Please design the gear on the input shaft of a hollow strain wave reducer, which rolls a robot's forearm. Quantity: 450 a year.

The shaft's end face is the datum. Its spigot is 42 mm in diameter, with a 29 mm bore and six M3 threads, 4.5 mm deep, on a 35.5 mm circle. The gear must centre on the spigot and may overlap it by up to 3 mm. Beyond the face there are 10.5 mm to the case's floor, screw heads included, in a round space of 76 mm. A tube of 28 mm diameter passes through the middle and turns at another speed.

The driving pinion has 38 teeth of module 1 and 20 degrees, is 9 mm wide and sits 45 mm from the shaft's axis. It reaches from 2.5 mm behind the shaft's end face to 6.5 mm beyond it. It gives up to 1.9 Nm, and the gear runs at up to 3,100 rpm in grease, reversing all day. Play shows at the torch.

The centre distance of 45 mm at module 1 makes 90 teeth in all, so this gear has 52. Its torque is 1.9 × 52 / 38 = 2.6 Nm, or 100 N at the teeth. Over 8 mm of width that is roughly 100 / (8 × 1 × 0.4) = 31 N/mm² at the root. Wear decides the material, not strength: 42CrMo4, hobbed, then hardened at the teeth.

The body is a plain disc, 54 mm across and 8 thick. A 2 mm deep recess of 42 mm fits over the spigot and is ground after hardening, so that the teeth run true. Between the recess and the tooth roots 3.75 mm of steel remain.

The other 6 mm stand beyond the shaft's face. With 3 mm screw heads that makes 9 of the 10.5 mm allowed. M3 × 10 screws then reach 4 mm into the shaft. The bore is 29 mm, like the shaft's, and clears the tube by 0.5 mm all round. Tooth thickness is cut 0.1 mm under nominal for running play.

The part in CadQuery (millimetres):

```python
"""Roll wheel. z = 0 is the face under the screw heads; the shaft's end face, the brief's datum, lies at z = 6, and the shaft runs on toward +z."""

import math
import cadquery as cq

BACKLASH = 0.1  # off the teeth of each spur gear, which leaves room for hardening
CLEAR = {3: 3.4, 4: 4.5, 5: 5.5, 6: 6.6, 8: 9, 10: 11, 12: 14, 16: 18}
ROLL_BORE = 29
ROLL_IN_D = 42
ROLL_IN_PCD = 35.5
WHEEL_TEETH = 52
SPUR_W = 8


def polar(r, angle):
    return r * math.cos(math.radians(angle)), r * math.sin(math.radians(angle))


def teeth(count):
    """An involute wheel of module 1, 20 degrees, with a tooth on x."""
    base, root, tip = count / 2 * math.cos(math.radians(20)), count / 2 - 1.25, count / 2 + 1

    def involute(r):
        a = math.acos(min(base / r, 1))
        return math.tan(a) - a

    def half(r):
        return math.degrees((math.pi / 2 - BACKLASH) / count + involute(count / 2) - involute(r))

    radii = (root, count / 2, tip)
    wheel = cq.Workplane("XY")
    for k in range(count):
        a = 360 * k / count
        rise = [polar(r, a - half(r)) for r in radii]
        fall = [polar(r, a + half(r)) for r in radii[::-1]]
        wheel = wheel.lineTo(*rise[0]) if k else wheel.moveTo(*rise[0])
        wheel = wheel.threePointArc(rise[1], rise[2]).lineTo(*fall[0]).threePointArc(fall[1], fall[2])
    return wheel.close()


BREAK = 0.4

tip_r = WHEEL_TEETH / 2 + 1
bore_r = ROLL_BORE / 2
seat_r = ROLL_IN_D / 2
seat_z = SPUR_W - 2

# (radius, z) with the edges broken
profile = [
    (tip_r - BREAK, 0),
    (tip_r, BREAK),
    (tip_r, SPUR_W - BREAK),
    (tip_r - BREAK, SPUR_W),
    (seat_r + BREAK, SPUR_W),
    (seat_r, SPUR_W - BREAK),
    (seat_r, seat_z),
    (bore_r + BREAK, seat_z),
    (bore_r, seat_z - BREAK),
    (bore_r, BREAK),
    (bore_r + BREAK, 0),
]

blank = (
    cq.Workplane("XZ")
    .polyline(profile)
    .close()
    .revolve(360, (0, 0, 0), (0, 1, 0))
    .faces("<Z")
    .workplane(origin=(0, 0, 0))
    .polarArray(ROLL_IN_PCD / 2, 0, 360, 6)
    .hole(CLEAR[3])
)

result = blank.intersect(teeth(WHEEL_TEETH).extrude(SPUR_W))
```
